A drone's removable outer wing must slide onto its centre wing and pass the bending between them, 182 N m at 3.8 g. On both sides of the joint the spar is a tube of 25 mm outside and 22 mm inside, the two in line. The centre spar is 1,040 mm long from joint to joint, and the outer wing's is 545 mm. The part stays in the outer wing and is drawn from the centre spar by hand, many times over its life. A third identical piece, bonded in the middle of the centre spar, must strengthen it where it crosses the pod. With three on each aircraft, the need is 600 a year.

The spar's 22 mm bore fixes the outside, so wall and alloy must carry the moment. I use 7075-T6 tube with an 18 mm bore, ground to 21.75 mm. Its section modulus is 536 mm³, so 182 N m makes 340 MPa, against a yield of 503. A solid bar would gain less than double the strength for three times the mass.

Grinding leaves 0.25 mm of play for sliding by hand. Anodising protects the rubbing surface, and 0.4 mm chamfers at both ends help it into the spar.

The length is 500 mm, half in each spar. Over 250 mm the moment turns into end forces of only about 1.1 kN, which the thin spar walls can take.

That length also suits the third piece. Two halves and a whole fill 1,000 of the centre spar's 1,040 mm and leave a 20 mm gap at each end of the middle one.

CAD program (build123d, mm):

```python
"""Wing joiner. Bonded into the wing's spar, it slides into the centre spar; a third doubles that spar through the pod."""

from build123d import *

LEAD_IN = 0.4
ON_FLOOR = (Align.CENTER, Align.CENTER, Align.MIN)
SLIDE = 0.25  # play of the joiner in the spar's bore
JOINER_D = 22
JOINER_WALL = 2
JOINER_IN = 250
d = JOINER_D - SLIDE
length = 2 * JOINER_IN
lead_in = LEAD_IN
bore = JOINER_D - 2 * JOINER_WALL

with BuildPart() as rod:
    Cylinder(d / 2, length, align=ON_FLOOR)
    if lead_in:
        chamfer(rod.edges().filter_by(GeomType.CIRCLE), lead_in)
    if bore:
        Hole(bore / 2, length + 1)

result = rod.part
```
